This plate closes the rear of a tapered hollow post on an indoor driverless truck and carries the control box; 150 are needed a year. The post's other three sides are a folded channel with 4 mm walls, 200 mm wide outside at the foot and 124 at the top, 1,429 mm higher, and the plate is welded to its rear edges. The box weighs about 25 kg. It is fixed from behind by four M8 screws at y = ±55 from the post's middle, 260 and 550 mm above the foot, and its cables pass into the post through a 56 mm opening centred at 330 mm. Once the post is welded, nobody can reach inside it.

The post can't be folded shut in one piece, so its fourth side is a separate flat plate. I use 4 mm S235, laser cut with no bend. It is 1 mm narrower than the channel on each side, 198 mm at the foot and 122 at the top, so the fillet weld has a step to lie in.

Four millimetres is too thin for M8 threads that hold a 25 kg box, and loose nuts can't be held inside a closed post. The plate therefore takes M8 weld nuts on its inner face. Its four holes are 10.5 mm, the size of the nuts' collars, which centre them. The nuts are welded on before the plate closes the channel, and even at the upper pair they clear the walls by about 18 mm.

The cable opening lies between the two rows of screws, so the box covers it.

The part in build123d (millimetres):

```python
"""Post back, drawn flat: x is the brief's y, and y is the height over the floor, where the post's foot ends at 945. The rear face is z = 0; the weld nuts sit on the inner face, z = 4."""

from functools import cache
from build123d import *

SIDES = (-1, 1)
WELD_HOLE = {4: 6, 5: 7, 8: 10.5}  # for the collars of DIN 929 weld nuts
SHELF_Z = 930
POST_T = 4
POST_FOOT_T = 15
POST_TOP = 2374
POST_Z = SHELF_Z + POST_FOOT_T
POST_HALF = (100, 62)
BOX_SCREWS = [(s * 55, z) for z in (1205, 1495) for s in SIDES]
BOX_WAY_Z = 1275
BOX_WAY_D = 56


def outline(*corners, on=Plane.XY):
    """A closed sketch through corners (u, v) or (u, v, radius)."""
    with BuildSketch() as sketch:
        with BuildLine():
            Polyline(*[c[:2] for c in corners], close=True)
        make_face()
        for u, v, radius in (c for c in corners if len(c) > 2 and c[2]):
            fillet(sketch.vertices().sort_by_distance((u, v, 0))[0], radius)
    face = sketch.face()
    return on * (face if face.normal_at().Z > 0 else -face)


def both(*corners, across="v"):
    """The corners of one half, then those of the mirrored half."""
    su, sv = (1, -1) if across == "v" else (-1, 1)
    return [*corners, *[(su * c[0], sv * c[1], *c[2:]) for c in reversed(corners)]]


def holes(d, points, on=Plane.XY, reach=200):
    """Round holes through the part, to both sides of the plane. A hole at a thread's major diameter is tapped."""
    with Locations(on), Locations(*points):
        Cylinder(d / 2, 2 * reach, mode=Mode.SUBTRACT)


@cache
def make_post_back():
    with BuildPart() as back:
        extrude(outline(*both((POST_HALF[0] - 1, POST_Z), (POST_HALF[1] - 1, POST_TOP), across="u")), amount=POST_T)
        holes(WELD_HOLE[8], BOX_SCREWS)
        holes(BOX_WAY_D, [(0, BOX_WAY_Z)])
    return back.part


result = make_post_back()
```
